A toy robot has two oval keys on its chest, and this one shape serves as both. Measured from the seat, which is the flat inner end of its guide in the chest, the guide is an oval bore of 8.8 x 8.4 mm that narrows outward by 0.6° a side; its outer rim leans 33° and crosses the axis 5.4 mm ahead of the seat. On the side where the rim reaches furthest out, a slot 1.5 mm wide runs 3 mm into the guide's wall from the seat. On the opposite side the chest's own wall runs on behind the seat, flush with the bore, so nothing may reach out past the bore there.

Behind the key, the 3.5 mm plunger of a switch ends 1.5 mm behind the seat, 1.7 mm off the axis toward the slot. It travels 0.25 mm and must have 0.3 mm of freedom at rest. The key has to stay captive, keep its slant in line with the rim, and stand proud even when pressed. We need 200,000 a year.

The full stroke is 0.3 + 0.25 = 0.55 mm. I put the slanted face 0.7 mm ahead of the rim, so 0.15 mm still shows when the key is down.

It is moulded in ABS, with a shank that has the guide's own 0.6° draft and about 0.15 mm of clearance a side. An outline this close to round could twist and spoil the slant, so a 1.2 mm tongue runs in the slot. A flange 1.15 mm thick behind the seat keeps the key from falling out; it is set 0.9 mm toward the slot, which keeps its far edge within the bore and clear of the chest's wall.

A solid key would sink at the face, so it is hollowed from behind to walls of about 1.5 mm. That would leave nothing over the middle of the plunger, so a 1.1 mm rib crosses the hollow on the line of the switch. Rib and flange end 1.2 mm behind the seat, which leaves the 0.3 mm of freedom. The face has a shallow dish for the finger.

The model, in build123d:

```python
"""Key. About the middle of its seat; +x is the way down its slanted face. The rib across its hollow presses the switch."""

import math
from build123d import *

RIB = 1.1
DRAFT = 0.75  # degrees, on the tongue
KEY_SEAT = -11.4
KEY_FACE = -17.5
KEY_SLANT = 33
SENSOR_Y = -4.9
TACT_H = 5
KEY_FREE = 0.3  # between a key at rest and its switch


def tan(degrees):
    return math.tan(math.radians(degrees))


def spot(axis, at, along):
    """The point at a place along "x", "y" or "z", with its other two coordinates in their usual order."""
    point = list(at[:2])
    point.insert("xyz".index(axis), along)
    return Vector(*point)


def outline(corners, lay):
    """A closed wire through corners (u, v) or (u, v, radius); lay(u, v) puts them in space."""
    points, runs = [lay(*corner[:2]) for corner in corners], []
    for k, (point, corner) in enumerate(zip(points, corners)):
        if len(corner) < 3 or corner[2] <= 0:
            runs.append([point])
            continue
        back, on = (points[k - 1] - point).normalized(), (points[(k + 1) % len(points)] - point).normalized()
        half, r = math.acos(back.dot(on)) / 2, corner[2]
        runs.append([point + back * (r / math.tan(half)), point + (back + on).normalized() * (r / math.sin(half) - r), point + on * (r / math.tan(half))])
    edges = []
    for run, following in zip(runs, runs[1:] + runs[:1]):
        edges += [Edge.make_three_point_arc(*run)] if len(run) > 1 else []
        edges.append(Edge.make_line(run[-1], following[0]))
    return Wire(edges)


def grown(corners, by):
    """The same corners with every side moved outward."""
    points, moved = [Vector(*corner[:2]) for corner in corners], []
    sense = math.copysign(1, sum(a.cross(b).Z for a, b in zip(points, points[1:] + points[:1])))
    for k, (point, corner) in enumerate(zip(points, corners)):
        a, b = (point - points[k - 1]).normalized(), (points[(k + 1) % len(points)] - point).normalized()
        point = point + (a + b).cross(Vector(0, 0, sense)) * (by / (1 + a.dot(b)))
        moved.append((point.X, point.Y, *(max(r + by * math.copysign(1, sense * a.cross(b).Z), 0.2) for r in corner[2:] if r)))
    return moved


def oblong(u0, u1, v0, v1, r=0):
    return [(u0, v0, r), (u1, v0, r), (u1, v1, r), (u0, v1, r)]


def slab(axis, corners, start, end, draft=DRAFT):
    """A prism along an axis; it has these corners at start, and widens toward end by the draft."""
    near = outline(corners, lambda u, v: spot(axis, (u, v), start))
    if not draft:
        return Solid.extrude(Face(near), spot(axis, (0, 0), end - start))
    return Solid.make_loft([near, outline(grown(corners, abs(end - start) * tan(draft)), lambda u, v: spot(axis, (u, v), end))], ruled=True)


def past(axis, place, way=1):
    """All that lies beyond a place on an axis."""
    return slab(axis, oblong(-300, 300, -300, 300), place, place + 300 * way, 0)


def cut(*tools):
    add(list(tools), mode=Mode.SUBTRACT)


KEY_OUTLINE = oblong(-4.1, 4.1, -3.9, 3.9, 3.8)
KEY_BACK = SENSOR_Y - TACT_H - KEY_FREE


def key_face(below=0.0):
    return Pos(0, KEY_FACE - KEY_SEAT + below, 0) * Rot(0, 0, KEY_SLANT) * past("y", 0, -1)


def key_tongue(more=0.0):
    """It runs in a slot of the guide, so that the key can't turn.."""
    return slab("y", oblong(-5 - 7 * more, -3, -0.6 - more, 0.6 + more), -2.4 - 4 * more, 0.5)


def key_hollow(more=0.0):
    return slab("y", grown(KEY_OUTLINE, more - 1.3), 2, -9, -1) - key_face(1.7 - more)


back = KEY_BACK - KEY_SEAT
with BuildPart() as key:
    add(slab("y", KEY_OUTLINE, -13, back, 0.6) - key_face())
    add([Pos(-0.9, 0, 0) * slab("y", grown(KEY_OUTLINE, 0.7), 0.05, back, 0), key_tongue()])  # flange
    cut(slab("y", grown(KEY_OUTLINE, -1.1), -1.6, -13, 0.6) & key_face(0.3))
    cut(key_hollow() - slab("y", oblong(-5, 5, -RIB / 2, RIB / 2), 3, -10, 0.6))

result = key.part
```
